Background: a sprayer's load bed has a folded board at each end and a hinged side along each flank. At every corner a post ties the board to the floor and stops the side as it shuts.

Datum: the bed's end, at floor level, on the board's outer side face.
- Board: two M6 bolts, 16 mm in from the end, 24 and 121 mm up.
- Shut side: its inner face lies 3 mm out from the board and bears on the post. It starts 32 mm in.
- Floor: 2 mm sheet with a tube directly beneath. A locating slot, 3.2 x 14.2 mm, has its middle 21 mm in.
- Latch collar, 14 mm across, turning on the board 16 mm in and 165 mm up.
- Load: 750 N along the bed at the upper bolt, from the full tank pushing on the board.
- 600 a year, out in the wet.

The 3 mm between board and side sets the thickness, so the post is a flat 3 mm S235 blank, laser-cut and welded to the floor.

The upright is 38 mm wide. It reaches 8 mm behind the shut side, which is what stops it. Its top is at 154 mm, 4 mm below the turning collar.

A plain strip would see 750 x 121 / (3 x 38² / 6) = 126 MPa at its weld. A gusset behind the side widens the foot to 168 mm and rises to 50 mm at the upright. The worst section is then just above it, at 750 x 71 / 722 = 74 MPa, away from the weld.

A tab 14 mm wide drops into the floor's slot and places the post. It is 1.4 mm deep, so it ends 0.6 mm short of the tube and the post sits on the floor. The tab doesn't square the post: its 0.2 mm of play over 14 mm lets the gusset's far end, 149 mm away, swing 2 mm either way. So the post is held upright, and in line with the floor's edge, while it is tacked. The bolt holes are 6.6 mm.

The model, in CadQuery:

```python
"""Corner post. Its gusset lies behind the drop side. x = 0 is the middle of its thickness, 1.5 mm out from the board's face"""

import cadquery as cq

SHEET = 2
PAN = 3
CLEAR = {3: 3.4, 4: 4.5, 5: 5.5, 6: 6.6, 8: 9, 10: 11, 12: 13, 16: 17}  # clearance holes
CHASSIS_Z = 360
BED_TUBE = (30, 50, 2)
BED_Z = CHASSIS_Z + BED_TUBE[1]
FLOOR_Z = BED_Z + SHEET
POST, POST_GUSSET, POST_TAB, POST_BOLT_ZS = (38, 154), (170, 50), (14, 28), (436, 533)
TAB_ROOM = 0.6  # between a post's tab and the tube under the floor
LATCH_Y = 16


(w, h), (foot, rise), (start, end) = POST, POST_GUSSET, POST_TAB
piece = (
    cq.Workplane("YZ")
    .polyline([(2, 0), (start, 0), (start, TAB_ROOM - SHEET), (end, TAB_ROOM - SHEET), (end, 0), (foot, 0), (foot, 6), (2 + w, rise), (2 + w, h), (2, h)])
    .close()
    .extrude(PAN / 2, both=True)
    .edges(cq.selectors.NearestToPointSelector((0, 2 + w, rise)))
    .fillet(10)
    .edges("|X and >Z")
    .fillet(3)
    .faces(">X")
    .workplane(origin=(0, 0, 0))
    .pushPoints([(LATCH_Y, z - FLOOR_Z) for z in POST_BOLT_ZS])
    .hole(CLEAR[6])
)

result = piece
```
